Two such plates, face to face, form each finger of a small gripper; left and right fingers mirror each other. Datum: the front pivot, with +y toward the tip and +x outward.

- A guide link holds the front pivot and a crank the rear one, both 31.5 mm long. Their fixed pivots are 8 mm apart in x and 19.5 mm in y. All pivots use M3 screws.
- The link's fixed pivot is 5.5 mm from the gripper's centre line. The jaws must meet before the links reach 93° from the x direction.
- Pivot play splays the jaws under load by 1° or more; the plate should offset this.
- At full opening, a fixed edge lies 5.4 mm from the rear pivot's centre.
- Each finger is 6 mm thick and grips with up to 40 N about 30 mm ahead of the datum. It may be knocked there with 30 N, square to the plates.
- Indoors; 80,000 a year.

One shape serves both hands if it can be turned over, so the reamed pivots have lead-ins on both faces. Each plate is 3 mm 6061-T6, blanked with its outline and four jaw serrations in one stroke.

The rear hole lies at (8, -19.65), 0.15 mm further back than the fixed pivots ask. Near closure, where the links are 8 mm apart, this toes the finger in by about 1° and offsets the splay on full threads. On the thinnest plated ones, 0.15 mm of play lengthens the link and shortens the crank by at least as much: 2 x 0.15 / 8 is 2°, so 1° or more of splay is left. No fixed toe-in suits both, so the pivot screws must change: a plain shank, 3 mm h8 after plating, where plates and links turn on it, and thread only for the nut. Play is then at most 0.044 mm at each of the four pivots of link and crank: 4 x 0.044 / 8 is 1.3°, of which the toe-in leaves about 0.2°. One jig reams both holes to 3.03 mm.

The jaw face stands at x = -6.5, 1 mm past the centre line when the links are upright, so the jaws meet before 93°. It also stands 1.75 mm inside the knuckle and touches first. The heel's 4.75 mm radius clears the fixed edge by about 0.7 mm.

The neck is 5 mm wide. With 20 N on each plate it sees 20 x 22.75 / (3 x 5² / 6) = 36 MPa. A 3.2 mm hole near the tip takes a screw that clamps the pair.

The part in build123d (millimetres):

```python
"""Finger plate."""

import math
from build123d import *

PLATE = 3.0
PIVOT_HOLE = 3.03  # reamed, greased: 0.03 of play on a full M3 and 0.15 on the thinnest plated thread
SCREW_HOLE = 3.2
LEAD_IN = 0.3  # on both faces of each pivot hole
MODULE, TEETH = 1.5, 18
GEAR_X = MODULE * TEETH / 2
GUIDE_X, GUIDE_Y = 5.5, 19.5
TOE_IN = 0.15
HEEL = (GEAR_X - GUIDE_X, -GUIDE_Y - TOE_IN)
FINGER_WIDTH = 9.5
NECK_IN, NECK_OUT = -2.0, 3.0
KNUCKLE_Y, NECK_FROM, NECK_TO = 3.5, 7.0, 21.5
JAW_X, JAW_FROM, JAW_TO = -6.5, 25.5, 34.0
TIP_CHAMFER, OUTER_CORNER, INNER_CORNER = 5.0, 3.0, 1.5
TIP_HOLE = (-2.0, 28.5)
SERRATIONS, SERRATION_PITCH, SERRATION_WIDTH, SERRATION_DEPTH = 4, 1.7, 1.2, 0.5
UNDERSIDE = Plane.XY.rotated((180, 0, 0))


def polar(radius, angle, about=(0, 0)):
    return (about[0] + radius * math.cos(math.radians(angle)), about[1] + radius * math.sin(math.radians(angle)))


def corners(sketch, points):
    return [v for v in sketch.vertices() if any(math.dist((v.X, v.Y), p) < 0.01 for p in points)]


def from_below(*points):
    return [Pos(*p) * UNDERSIDE.location for p in points]


def from_both_faces(thickness, *points):
    return from_below(*points) + [Pos(*p, thickness) for p in points]


half = FINGER_WIDTH / 2
lean = math.degrees(math.atan2(HEEL[0], -HEEL[1]))
heel_out, heel_in = polar(half, lean, HEEL), polar(-half, lean, HEEL)

def shank_at(side, x):
    return (x, side[1] + (side[0] - x) / math.tan(math.radians(lean)))

bends = [shank_at(heel_out, NECK_OUT), (NECK_OUT, JAW_TO - TIP_CHAMFER), (NECK_OUT - TIP_CHAMFER, JAW_TO)]
jaw = [(JAW_X, JAW_TO), (JAW_X, JAW_FROM)]
neck = [(NECK_IN, NECK_TO), (NECK_IN, NECK_FROM), (-half, KNUCKLE_Y), shank_at(heel_in, -half)]
with BuildPart() as finger:
    with BuildSketch() as outline:
        with BuildLine():
            Polyline(heel_out, *bends, *jaw, *neck, heel_in)
            ThreePointArc(heel_in, polar(half, lean - 90, HEEL), heel_out)
        make_face()
        fillet(corners(outline, bends), OUTER_CORNER)
        fillet(corners(outline, neck), INNER_CORNER)
        with Locations((JAW_X, (JAW_FROM + JAW_TO) / 2)):
            with GridLocations(0, SERRATION_PITCH, 1, SERRATIONS):
                Polygon((0, -SERRATION_WIDTH / 2), (SERRATION_DEPTH, 0), (0, SERRATION_WIDTH / 2), align=None, mode=Mode.SUBTRACT)
    extrude(amount=PLATE)
    # The left finger's plates lie the other way up.
    with Locations(*from_both_faces(PLATE, (0, 0), HEEL)):
        CounterSinkHole(PIVOT_HOLE / 2, PIVOT_HOLE / 2 + LEAD_IN, counter_sink_angle=90)
    with Locations(TIP_HOLE):
        Hole(SCREW_HOLE / 2)

result = finger.part
```
